The shuttle is the driven slide in a three-stage telescopic arm. Positions: across from the lower rail, along from the shuttle's middle, up from the lower block's face; mm.

- Lower rail block: 20 × 39.9, M3 threads 15 × 16 apart, 3 deep.
- Upper rail block: 27 × 45.4, centred at −24.5 across, face 10 up; M3 threads 20 × 20 apart, 3.5 deep.
- Drive belt: endless, 2 mm pitch, 6 wide, on edge at 6.4 across, centred 16.6 up; pulls 31 N. Its return run is at −6.4.
- Pinion: M3 axle across the arm, 6.5 up, shim ring from 11.5 across.
- Belt grabs below: M2.5 at −27.5 across, ±6 along.
- Cable post on the pinion's side: M2.5 at −19 along, 2.5 and 7.5 up.
- Stop sleeves at −27 across, 162.3 from the arm's middle, must end the travel at ±137.3 and take 75 N.
- 200 a year.

Two rail blocks, the drive belt and the pinion meet at this plate, so it is milled from one piece of 6061 and anodised. Its two faces keep the rails parallel in height, but nothing on the plate does so in plan: the M3 screws have 0.2 mm of play all round in their 3.4 mm holes, so the blocks can turn by up to 1.9° between them, which is 4.4 mm sideways over a stroke of 137.3 mm. The rails must therefore be set parallel with a dial gauge before the blocks' screws are tightened.

The rail blocks lie side by side, 1 mm apart in plan, one above and one below a 10 mm plate. Each one's screws can so be driven from the opposite face. Their counterbores are 3 and 2.5 mm deep, which lets M3 × 10 screws end 0.5 mm short of the blocks' thread floors.

The belt is endless and has no ends to clamp. A 12 mm long lug therefore has a 0.8 mm slit, open at the top, into which the belt is pressed edgewise. Six tooth grooves share the 31 N, about 5 N each. The lug stands clear of the return run.

The plate is 50 mm long. That sets the stroke (162.3 − 25 = 137.3 mm), and since the upper block is only 45.4 mm long, the plate meets the stops and the block's end seals don't.

The part in CadQuery (millimetres):

```python
"""Shuttle. x runs across and y along, as in the brief, but z = 0 lies 13 mm below the lower block's face."""

import math
import cadquery as cq

RAIL_12 = dict(w=12, h=8, pitch=25, screw=3, head=6, sink=4.5, top=13, gap=3, wide=27, long=45.4, holes=(20, 20), deep=3.5)
RAIL_9H = dict(w=9, h=6.5, pitch=20, screw=3, head=6, sink=3.5, top=10, gap=2, wide=20, long=39.9, holes=(16, 15), deep=3)
SPARE = 0.5  # a screw stops so far short of the floor of a block's thread
GT2_20 = dict(r=20 * 2 / math.tau, w=6, land=0.25, back=0.4, face=7, flange=16, rim=1, bore=5, hub=(16, 7))
WEB = 6
BLOCK_FACE = WEB / 2 + RAIL_9H["top"]
SHUTTLE_X, SHUTTLE_L, SHUTTLE_T, BEAM_RAIL_X, LUG_X, LUG_Y = (-38, 11.5), 50, 10, -24.5, (1, 10.5), (-25, -13)
SHUTTLE_TOP = BLOCK_FACE + SHUTTLE_T
BEAM_Z = SHUTTLE_TOP + RAIL_12["top"]
REACH_AXIS_Z = (WEB / 2 + BEAM_Z) / 2
REACH_BELT_Z = 29.6
GRAB_SCREWS = [(-27.5, -6), (-27.5, 6)]
POST_SCREWS = [(-19, 15.5), (-19, 20.5)]


def grid(size, at=(0, 0)):
    return [(at[0] + i * size[0] / 2, at[1] + j * size[1] / 2) for i in (-1, 1) for j in (-1, 1)]


BEAM_BLOCK_HOLES = grid(RAIL_12["holes"], (BEAM_RAIL_X, 0))
STAGE_BLOCK_HOLES = grid(RAIL_9H["holes"][::-1])
SLIT, LUG_SLIT, LUG_FLOOR = 0.8, GT2_20["r"] - GT2_20["land"], REACH_BELT_Z - GT2_20["w"] / 2 - 0.2


def tooth_holes(belt, middle, length):
    """Along a 2 mm belt, and beside its pitch line: the holes that take its teeth."""
    return [(middle - length / 2 + 1 + 2 * k, belt["land"] + 0.15) for k in range(int(length) // 2)]


def shuttle_plate():
    return (
        cq.Workplane("XY", origin=(SHUTTLE_X[0], 0, BLOCK_FACE))
        .box(SHUTTLE_X[1] - SHUTTLE_X[0], SHUTTLE_L, SHUTTLE_T, centered=(False, True, False))
        .faces("<Z").workplane(origin=(0, 0, 0))
        .pushPoints(BEAM_BLOCK_HOLES)
        .cboreHole(3.4, 6, RAIL_12["deep"] - SPARE, SHUTTLE_T)
        .faces(">Z").workplane(origin=(0, 0, 0))
        .pushPoints(STAGE_BLOCK_HOLES)
        .cboreHole(3.4, 6, RAIL_9H["deep"] - SPARE, SHUTTLE_T)
        .faces("<Z").workplane(origin=(0, 0, 0))
        .pushPoints(GRAB_SCREWS)
        .hole(2.5, SHUTTLE_T)
        .faces(">X").workplane(origin=(0, 0, 0))
        .pushPoints([(0, REACH_AXIS_Z)])
        .hole(3, 10)
        .faces(">X").workplane(origin=(0, 0, 0))
        .pushPoints(POST_SCREWS)
        .hole(2.5, 6)
    )


def belt_lug():
    top = REACH_BELT_Z + GT2_20["w"] / 2
    width = LUG_Y[1] - LUG_Y[0]
    teeth = [(GT2_20["r"] - off, y) for y, off in tooth_holes(GT2_20, sum(LUG_Y) / 2, width)]
    slit = (
        cq.Workplane("XY", origin=(LUG_SLIT, LUG_Y[0], LUG_FLOOR))
        .box(SLIT, width, BEAM_Z - LUG_FLOOR, centered=False)
    )
    return (
        cq.Workplane("XY", origin=(LUG_X[0], LUG_Y[0], SHUTTLE_TOP))
        .box(LUG_X[1] - LUG_X[0], width, top - SHUTTLE_TOP, centered=False)
        .faces(">Z").workplane(origin=(0, 0, 0))
        .pushPoints(teeth)
        .hole(1.2, GT2_20["w"] + 1)
        .cut(slit)
    )


result = shuttle_plate().union(belt_lug())
```
